A level motor tube on an outdoor instrument is closed at its far end by a removable plug. Behind it are the connectors that a technician has to reach. Depths are from the tube's end face.

- The tube is 82 mm outside. Its bore is 76 mm for the first 8.5 mm, then tapers to 75 mm at 10.5 mm.
- Two countersunk M3 screws enter through the tube's underside at 5 mm depth, 90° apart.
- Slack cable, coiled up to 56 mm across, reaches to 16 mm from the end.
- An M6 membrane vent, with a head of 11 × 4 mm and a 4 mm thread, must breathe for the tube and not be knocked off.
- O-ring cord in this drive is 1.5 mm.
- IP65, −30 to +60 °C; 200 a year.

The seal has to sit deeper than the tube's screw holes, or they would leak past it. So the O-ring groove is 13 mm in, where the bore is 75 mm. It is 2 mm wide and 1.15 mm deep. The spigot follows the tube's stepped mouth, and the ring only meets its tight bore after it has passed the holes.

The plug is turned from 6061 bar: a 4 mm flange flush with the tube, and a spigot 17 mm long. A 57 mm bore leaves the slack cable its room. It also leaves a wall of about 9.5 mm, in which the M3 threads end blind, so no water follows a screw inside.

The vent sits in a recess 16 mm wide and 4.5 mm deep, just below the surface. With the vent out, an M6 screw in its thread pulls the plug against the O-ring's grip. Powder coat covers the outside; spigot and vent seat are masked.

The model, in CadQuery:

```python
"""End plug. Comes out for the connectors behind it: an M6 screw in the vent's place draws it.
z = 0 is the tube's end face, +z points into the tube, and -x is down."""

import cadquery as cq

LOOSE = 0.1
PITCH = {2.5: 0.45, 3: 0.5, 4: 0.7, 5: 0.8, 6: 1, 8: 1.25}
GROOVE_W = 2
GROOVE_DEPTH = 1.2
BREATHER = 6
BREATHER_H = 4
DRIVE_D, DRIVE_BORE = 82, 75
MOUTH_D, MOUTH_L, MOUTH_CONE = 76, 8.5, 2  # a tube's mouth is wider than the O-ring as far as its screw holes reach
PLUG_T = 4
PLUG_SPIGOT, PLUG_BORE, PLUG_SCREW_Z, PLUG_RING_Z, PLUG_SCREWS = 17, 57, 5, 13, (135, 225)  # both screws lie underneath
PLUG_FLOOR, PLUG_RECESS_D = 5, 16


def tapped(place, d, depth):
    """A blind thread for a screw that goes in by depth, with its core hole."""
    thread = place.circle(d / 2).extrude(-(depth + 1.5 * PITCH[d]))
    core = place.circle((d - PITCH[d]) / 2).extrude(-(depth + 3.5 * PITCH[d]))
    return thread.union(core)


SPIGOT_STEP = MOUTH_L - 0.5
PLUG_RECESS = BREATHER_H + 0.5 - PLUG_T
END_PLUG = [(PLUG_BORE, PLUG_SPIGOT), (DRIVE_BORE - LOOSE, PLUG_SPIGOT), (DRIVE_BORE - LOOSE, SPIGOT_STEP + MOUTH_CONE), (MOUTH_D - LOOSE, SPIGOT_STEP), (MOUTH_D - LOOSE, 0),
            (DRIVE_D, 0), (DRIVE_D, -PLUG_T), (PLUG_RECESS_D, -PLUG_T), (PLUG_RECESS_D, PLUG_RECESS), (BREATHER, PLUG_RECESS), (BREATHER, PLUG_FLOOR), (PLUG_BORE, PLUG_FLOOR)]

plug = (
    cq.Workplane("XZ")
    .polyline([(d / 2, z) for d, z in END_PLUG])
    .close()
    .revolve(360, (0, 0, 0), (0, 1, 0))
)
plug = plug.faces(">Z").edges("%CIRCLE").chamfer(0.5)
plug = plug.edges(cq.selectors.RadiusNthSelector(-1)).edges(">Z").chamfer(0.3)
plug = plug.faces("<Z").edges(cq.selectors.RadiusNthSelector(-1)).chamfer(1.5)

groove = (
    cq.Workplane("XY", origin=(0, 0, PLUG_RING_Z - GROOVE_W / 2))
    .circle(DRIVE_BORE / 2)
    .circle(DRIVE_BORE / 2 - GROOVE_DEPTH)
    .extrude(GROOVE_W)
)
plug = plug.cut(groove)

screw = tapped(cq.Workplane("YZ", origin=(MOUTH_D / 2, 0, PLUG_SCREW_Z)), 3, 5.5)
for angle in PLUG_SCREWS:
    plug = plug.cut(screw.rotate((0, 0, 0), (0, 0, 1), angle))

result = plug
```
